The underside of a hollow solar wing needs a flat cover. Each machine has a left and a right wing, mirror images, so 400 a year; one piece for both would help. Datum: the hinge axis at the hub's middle; x to the tip, y along the axis.

- It lies inside the rim of an egg-shaped ASA tray, 884 × 396 mm outside with a 2.7 mm wall. The tray starts at x = 0, and its centre line lies at y = -75.
- The hinge's hub, 65.6 mm wide, fills the root up to x = 16.
- Aluminium tubes behind it take 3.5 mm screws at (120, 0), (380, 0), (700, 0), (230, -215) and (520, -215).
- A 12 mm cable socket sits at (56, -55). A thin lead passes at (22, -123).
- Folded, the wing hangs with its lowest inner corner near (843, -113).

A touch-sensitive strip is stuck round the edge and trips at 10 N; foam supports it from inside. Temperatures swing by 50 K from assembly.

Nothing here needs depth, so this is flat 2 mm ASA sheet, cut by laser. It weathers like the tray and grows with it. With no bends or countersinks, the same piece turned over fits the other wing.

The outline keeps 0.7 mm from the tray's wall all round, and a 66.4 mm notch leaves the hub 0.4 mm on each side and 2 mm at its end, x = 18.

The aluminium behind it grows less. The furthest screw is 320 mm from the middle one, and over 50 K the difference is 320 × 72 millionths × 50 = 1.2 mm. So only the screw at (380, 0) has a round 4 mm hole. The other four have slots that point at it, with 1.5 mm of travel each way, and their screws are left just snug.

The notch is 2 mm clear at its end for the same growth. That end is 362 mm from the fixed screw, so over 50 K of warming it moves 362 × 72 millionths × 50 = 1.3 mm towards the hub, which leaves 0.7 mm when hot. With a gap of only 0.5 mm, the sheet would press on the hub by 0.8 mm.

The socket gets a 12.2 mm hole and the lead 4 mm. A 5 mm drain at (843, -113) lets water out when the wing is folded.

CAD program (FreeCAD, mm):

```python
"""Wing back. z = 0 is the middle of the sheet, which lies 14 mm from the hinge axis."""

import FreeCAD as App
import Part
from FreeCAD import Vector

Z = Vector(0, 0, 1)


def grid(xs, ys):
    return [(x, y) for x in xs for y in ys]


SLIDE = 1.5  # slots let plastic slide so far each way on the metal that it is screwed to
CLEAR = {2.9: 3.2, 3: 3.4, 3.5: 4, 4: 4.5, 4.2: 4.5, 5: 5.5, 8: 9}
WING_MID = -75  # the wing's centre line, along the hinge
WING_WALL = 2.7
WING_OUTLINE = [(0, -10), (13, -62), (58, -119), (149, -167), (260, -193), (380, -198), (540, -184), (681, -152), (812, -96), (868, -45), (884, 0),
                (868, 45), (812, 96), (681, 152), (540, 184), (380, 198), (260, 195), (130, 180), (60, 166), (24, 157), (6, 147), (0, 130)]
BACK_T = 2
SPINE_W = 70
SPINE_FROM = 16
RIB_X = (230, 520)
RIB_SCREW = 180
SPINE_SCREW_X = (120, 380, 700)
HUB_W = 65.6
SOCKET_AT = (56, -55)
SOCKET_D = 12
EDGE_LEAD = (22, -123)
WING_DRAIN_AT = (843, -113)
WING_DRAIN_D = 5


def holes(points, d, z0=-1, z1=30):
    return [Part.makeCylinder(d / 2, z1 - z0, Vector(x, y, z0)) for x, y in points]


def slots(points, d, fixed, z0=-1, z1=30):
    """Screw holes drawn out into slots, which run toward a sheet's fixed point."""
    solids = []
    for x, y in points:
        way = Vector(x - fixed[0], y - fixed[1], 0).normalize()
        side = Z.cross(way) * (d / 2)
        tip = way * (d / 2)
        a = Vector(x, y, z0) - way * SLIDE
        b = Vector(x, y, z0) + way * SLIDE
        outline = Part.Wire([
            Part.LineSegment(a - side, b - side).toShape(),
            Part.Arc(b - side, b + tip, b + side).toShape(),
            Part.LineSegment(b + side, a + side).toShape(),
            Part.Arc(a + side, a - tip, a - side).toShape(),
        ])
        solids.append(Part.Face(outline).extrude(Z * (z1 - z0)))
    return solids


def curve(points, start, end):
    """A fair curve through points, with its directions at both ends."""
    steps = [(b - a).Length for a, b in zip(points, points[1:])]
    lengths = [0.0]
    for step in steps:
        lengths.append(lengths[-1] + step)

    # Derivatives at the points that keep the curvature continuous
    ways = [start]
    ratios = [0.0]
    for i in range(1, len(points) - 1):
        before, after = steps[i - 1], steps[i]
        pull = ((points[i] - points[i - 1]) * (after / before) + (points[i + 1] - points[i]) * (before / after)) * 3
        pivot = 2 * (before + after) - after * ratios[-1]
        ways.append((pull - ways[-1] * after) * (1 / pivot))
        ratios.append(before / pivot)
    ways.append(end)
    for i in range(len(points) - 2, 0, -1):
        ways[i] = ways[i] - ways[i + 1] * ratios[i]

    poles = [points[0]]
    for i, step in enumerate(steps):
        poles += [points[i] + ways[i] * (step / 3), points[i + 1] - ways[i + 1] * (step / 3)]
    poles.append(points[-1])
    mults = [4] + [2] * (len(points) - 2) + [4]
    spline = Part.BSplineCurve()
    spline.buildFromPolesMultsKnots(poles, mults, lengths, False, 3)
    return spline


def left_of(outline, start, end, distance):
    line = curve(outline, start, end)
    ways = [start, *(line.getD1(u)[1].normalize() for u in line.getKnots()[1:-1]), end]
    return curve([p + Z.cross(w) * distance for p, w in zip(outline, ways)], start, end)


def wing_plan(inset, z):
    down = Vector(0, -1, 0)
    edge = left_of([Vector(x, y + WING_MID, z) for x, y in WING_OUTLINE], down, down, inset)
    return Part.Wire([edge.toShape(), Part.LineSegment(edge.EndPoint, edge.StartPoint).toShape()])


HUB_NOTCH = HUB_W / 2 + 0.4
BACK_SCREWS = grid(SPINE_SCREW_X, [0]) + grid(RIB_X, [-SPINE_W / 2 - RIB_SCREW])
BACK_FIXED = BACK_SCREWS[1]

# Turned over, it fits the left wing
sheet = Part.Face(wing_plan(WING_WALL + 0.7, -BACK_T / 2)).extrude(Z * BACK_T)
notch = Part.makeBox(SPINE_FROM + 12, 2 * HUB_NOTCH, 2 * BACK_T, Vector(-10, -HUB_NOTCH, -BACK_T))  # warmed by 50 K, the sheet grows 1.3 towards the hub
cuts = [notch]
cuts += holes([BACK_FIXED], CLEAR[3.5], -BACK_T)
cuts += slots([q for q in BACK_SCREWS if q != BACK_FIXED], CLEAR[3.5], BACK_FIXED, -BACK_T)
cuts += holes([SOCKET_AT], SOCKET_D + 0.2, -BACK_T)
cuts += holes([EDGE_LEAD], 4, -BACK_T)
cuts += holes([WING_DRAIN_AT], WING_DRAIN_D, -BACK_T)

result = sheet.cut(cuts)
Part.show(result)
```
